The electrics bay in the side of a transfer cart is closed by a removable sheet panel of 770 x 400 mm, about 5.5 kg with its fans. We need the horizontal frame member to which it is screwed, one along its top and an identical one along its bottom, so 80 a year. Each is welded between steel frame members that are 60 mm deep and 770 mm apart, flush with their outer faces. The panel's M6 screws sit at the middle and 300 mm to either side. Behind, electrical units reach to 77 mm from that outer face, and they must come out through the opening between the two members, which has to stay at least 250 mm high. The members' centres are 337 mm apart. Somebody may lean on the panel with 1 kN.

A box tube of 60 x 60 x 6 mm in S355, sawn to 770, matches the depth of its neighbours, so the outer faces line up and the weld runs round a square end. It leaves 337 - 60 = 277 mm of opening, and stays 17 mm clear of the units behind.

Strength decides nothing here: 1 kN at the middle gives about 10 MPa. The wall is chosen for the screws. Six millimetres hold an M6 by one diameter, so the panel can come off and go on again without loose nuts inside the tube. The three threads are on the centreline of the outer face. They are tapped in a jig after welding, so the panel's holes still meet them.

The model, in FreeCAD:

```python
"""Service rail."""

import FreeCAD as App
import Part
from FreeCAD import Vector

POST = 60
TUBE_WALL = 6  # an M6 cover screw engages one diameter
CROSS_X = 415
BAY_X = CROSS_X - POST / 2
SERVICE_SCREWS = (-300, 0, 300)


def rounded_bar(length, w, h, radius):
    """A bar along x, centred on the origin, with its long edges rounded."""
    bar = Part.makeBox(length, w, h, Vector(-length / 2, -w / 2, -h / 2))
    long_edges = [e for e in bar.Edges if abs(e.BoundBox.XLength - length) < 0.01]
    return bar.makeFillet(radius, long_edges)


def wall_holes(places, d, depth):
    """Holes that enter at each place, against the y axis."""
    return [Part.makeCylinder(d / 2, depth, place, Vector(0, -1, 0)) for place in places]


length = 2 * BAY_X
w = POST
h = POST

tube = rounded_bar(length, w, h, 1.5 * TUBE_WALL)
tube = tube.cut(rounded_bar(length, w - 2 * TUBE_WALL, h - 2 * TUBE_WALL, 0.5 * TUBE_WALL))

threads = [Vector(x, w / 2, 0) for x in SERVICE_SCREWS]
tube = tube.cut(wall_holes(threads, 6, TUBE_WALL + 1))

result = tube
Part.show(result)
```
